The sheet-metal case of a machine's controller needs four cross members, two at the top and two at the bottom, to which its covers are screwed. One piece should serve in all four places.

- The case's side walls are 252 mm apart inside and 2 mm thick. One countersunk M3 × 8 screw comes through each wall, on the member's axis.
- A lid 1.5 mm thick lies against the front or rear face, held by M3 × 8 screws 60 mm to either side of the middle.
- On the upper front member lie panels 2 mm thick, held by M3 × 8 screws at −108, −1 and +106 mm from the middle.
- Lid screws run 5 mm below the panels; panel screws run 5 mm behind the lid.
- The lids come off for service, so the threads must last.
- 800 a year.

Both rows of screws run 5 mm from the neighbouring face, so a 10 mm square bar puts every thread in the middle. I saw it to 252 mm from 6061-T6, which fits between the walls and takes durable M3 threads without inserts.

The ends are tapped 11 mm deep; the screws use 6 mm of that. The lid holes at ±60 mm go right through, so the same bar works at the front and at the rear. The panel holes also go through, at right angles to the lid holes and at other places along the bar, so no two threads meet. The nearest pair, an end thread and the hole at −108, stays 5.5 mm apart.

Three of the four bars do not need the panel holes. Drilling them anyway in one jig is simpler than keeping two kinds.

The model, in CadQuery:

```python
"""Case rail."""

import cadquery as cq

CASE_X = 128
CASE_T = 2
RAIL_W = 10
RAIL_THREAD = 11
LID_SCREW_X = 60
MODULE_SCREW_XS = (-108, -1, 106)
SIDES = (-1, 1)

RAIL_X = CASE_X - CASE_T

result = (
    cq.Workplane("XY")
    .box(2 * RAIL_X, RAIL_W, RAIL_W)
    .faces(">X").workplane(origin=(0, 0, 0)).hole(3, RAIL_THREAD)
    .faces("<X").workplane(origin=(0, 0, 0)).hole(3, RAIL_THREAD)
    .faces(">Y").workplane(origin=(0, 0, 0))
    .pushPoints([(s * LID_SCREW_X, 0) for s in SIDES])
    .hole(3)
    .faces(">Z").workplane(origin=(0, 0, 0))
    .pushPoints([(x, 0) for x in MODULE_SCREW_XS])
    .hole(3)
)
```
